For road transport, a 25 kg helicopter is strapped down by its two front legs. Each leg needs an eye for the strap.

Requirements:

- It is fixed for good to a 16 mm round tube of weldable 6061 aluminium, centred 48 mm up the leg from the skid's axis, and faces forward.
- It takes a strap hook 12 mm thick.
- The strap pulls 200 N straight away from the leg.
- It must have no edge that cuts webbing, and no loose piece that could be lost or rattle in flight.
- Wet and muddy use.
- 80 a year.

A plain U of round rod does the whole job: nothing moves, and the strap meets no edge. It is 6061, like the leg, so it can be welded on directly.

The rod is 4 mm thick and bent to a radius of 11 mm at its middle. Two straight ends of 9 mm carry the bend away from the tube. That leaves an opening 18 mm wide and 18 mm deep, enough for the 12 mm hook to swing. Treated as a ring, the crown bends by about 0.32 × 200 N × 11 mm = 700 N mm, or 111 MPa in the 4 mm rod. The hardened alloy yields at about 275, and the crown lies 26 mm along the rod from either weld, clear of most of their heat.

The bend is tight for hardened rod, so it is made in solution-treated rod (T4), which is then aged to T6. Annealed rod won't do, as ageing alone does not harden it. The two ends are cut square and stand one above the other along the leg, where the tube's surface is straight and the gap to weld is smallest.

The model, in CadQuery:

```python
"""Tie ring. The origin is on the leg's front surface, 48 mm up the leg from the skid's axis; +x points forward, away from the leg, and +y up along it."""

import cadquery as cq

RING_WIRE = 4
RING_R = 11
RING_LEG = 9

path = (
    cq.Workplane("XY")
    .moveTo(0, RING_R)
    .lineTo(RING_LEG, RING_R)
    .threePointArc((RING_LEG + RING_R, 0), (RING_LEG, -RING_R))
    .lineTo(0, -RING_R)
)

wire = (
    cq.Workplane("YZ", origin=(0, RING_R, 0))
    .circle(RING_WIRE / 2)
    .sweep(path)
)

result = wire
```
